Two of these stub axles, one each side, carry a robot's upright between two fixed cheeks, and a 20 mm wrist shaft runs through each in two 20 × 32 × 7 bearings. Measured from the arm's middle, the aluminium shoulder block has a 40 mm bore from 23 to 45 mm and six M6 threads on a 62 mm circle; a lever or crank with a 73.5 mm hole lies round the axle up to 60 or 59 mm, a 50 × 80 × 13 crank bearing sits from 59 to 72 mm, and a 40 × 68 × 15 cheek bearing from 83 to 98 mm. At worst the crank bearing takes 9.2 kN and the cheek bearing about 11 kN, and 80 are needed a year.

The axle has to be stiff, hollow and true to four bearings, so it is C45, turned from bar with ground seats.

A 22 mm long pilot in the block's bore takes the shear. A flange of 72 mm, 7 mm thick, takes the moment with six M6 screws. The cheek bearing's load acts 45.5 mm past the block's face. With no credit for the crank's load, that is 11 kN × 45.5 mm = 500 N m, or about 5.4 kN on the most loaded screw. The flange just passes inside the 73.5 mm hole.

A 56 mm collar then forms the crank bearing's shoulder at 59 mm. The screw heads would cut into it, so it has six scallops of 11 mm, and the heads end 1 mm below the shoulder. Journals of 50 and 40 mm follow. The bore is 28 mm, with a 32 mm seat at each end for the wrist shaft's bearings. Both sides use the same piece.

The model, in CadQuery:

```python
"""Shoulder trunnion."""

import math
import cadquery as cq


def polar(r, angle, about=(0, 0)):
    return about[0] + r * math.cos(math.radians(angle)), about[1] + r * math.sin(math.radians(angle))


def circle_of(count, across, first=0):
    return [polar(across / 2, first + 360 * k / count) for k in range(count)]


CLEAR = {3: 3.4, 4: 4.5, 5: 5.5, 6: 6.6, 8: 9, 10: 11, 12: 13.5, 20: 22}  # ISO 273 medium
BEARINGS = {  # bore, outside, width, shoulder of the inner ring
    "6801": (12, 21, 5, 14.9), "4903": (17, 30, 14, 22), "6804": (20, 32, 7, 23.8), "3004": (20, 42, 16, 27.5), "6005": (25, 47, 12, 32), "6008": (40, 68, 15, 49),
    "6910": (50, 72, 12, 56.5), "5013": (50, 80, 13, 64), "32016": (80, 125, 29, 100)}
LEAD = 0.5  # lead-in chamfer
SLIP, SEAT = 0.04, 0.01  # taken off a pilot, added to a bearing's journal (m5)
HOUSED = 0.01  # taken off a bearing's housing (N7)
BLOCK_HALF = 45
CHAIN_WAY_Y = 23
TRUNNION_D, TRUNNION_BORE, COLLAR_D, COLLAR_Y, TRUNNION_END = 40, 28, 56, 59, 98
TRUNNION_FLANGE_D = 72
TRUNNION_FLANGE_T = 7
TRUNNION_SCREWS = circle_of(6, 62)
TRUNNION_SCALLOP = 11
CRANK_JOURNAL = BEARINGS["5013"][0]
CRANK_JOURNAL_END = COLLAR_Y + BEARINGS["5013"][2]


def level(z):
    """The face at height z, looking up."""
    return cq.Workplane("XY", origin=(0, 0, z))


def half_section(points):
    """The half section of a round piece as (diameter, z); a third number chamfers that corner."""
    path = [cq.Vector(p[0] / 2, p[1]) for p in points]
    cut = []
    for k, (here, p) in enumerate(zip(path, points)):
        cut += [here + (path[j % len(path)] - here).normalized() * p[2] for j in (k - 1, k + 1)] if len(p) > 2 else [here]
    return cq.Workplane("XZ").polyline([(v.x, v.y) for v in cut]).close()


def seat_for(size):
    """Diameter and depth of the bore for a bearing."""
    return BEARINGS[size][1] - HOUSED, BEARINGS[size][2]


def trunnion_bore(start, end):
    """Seats for the two bearings of the wrist shaft that runs inside a trunnion."""
    seat, width = seat_for("6804")
    return [(seat, end, 0.3), (seat, end - width), (TRUNNION_BORE, end - width), (TRUNNION_BORE, start + width), (seat, start + width), (seat, start, 0.3)]


flange = BLOCK_HALF + TRUNNION_FLANGE_T
result = (
    half_section([(TRUNNION_D - SLIP, CHAIN_WAY_Y, 1), (TRUNNION_D - SLIP, BLOCK_HALF), (TRUNNION_FLANGE_D, BLOCK_HALF), (TRUNNION_FLANGE_D, flange, 0.3), (COLLAR_D, flange),
                  (COLLAR_D, COLLAR_Y, LEAD), (CRANK_JOURNAL + SEAT, COLLAR_Y), (CRANK_JOURNAL + SEAT, CRANK_JOURNAL_END - 0.5, LEAD), (TRUNNION_D + SEAT, CRANK_JOURNAL_END - 0.5),
                  (TRUNNION_D + SEAT, TRUNNION_END, 1), *trunnion_bore(CHAIN_WAY_Y, TRUNNION_END)])
    .revolve(360, (0, 0, 0), (0, 1, 0))
    .copyWorkplane(level(COLLAR_Y))
    .pushPoints(TRUNNION_SCREWS)
    .circle(TRUNNION_SCALLOP / 2)
    .cutBlind(flange - COLLAR_Y)
    .copyWorkplane(level(flange))
    .pushPoints(TRUNNION_SCREWS)
    .circle(CLEAR[6] / 2)
    .cutBlind(-TRUNNION_FLANGE_T)
)
```
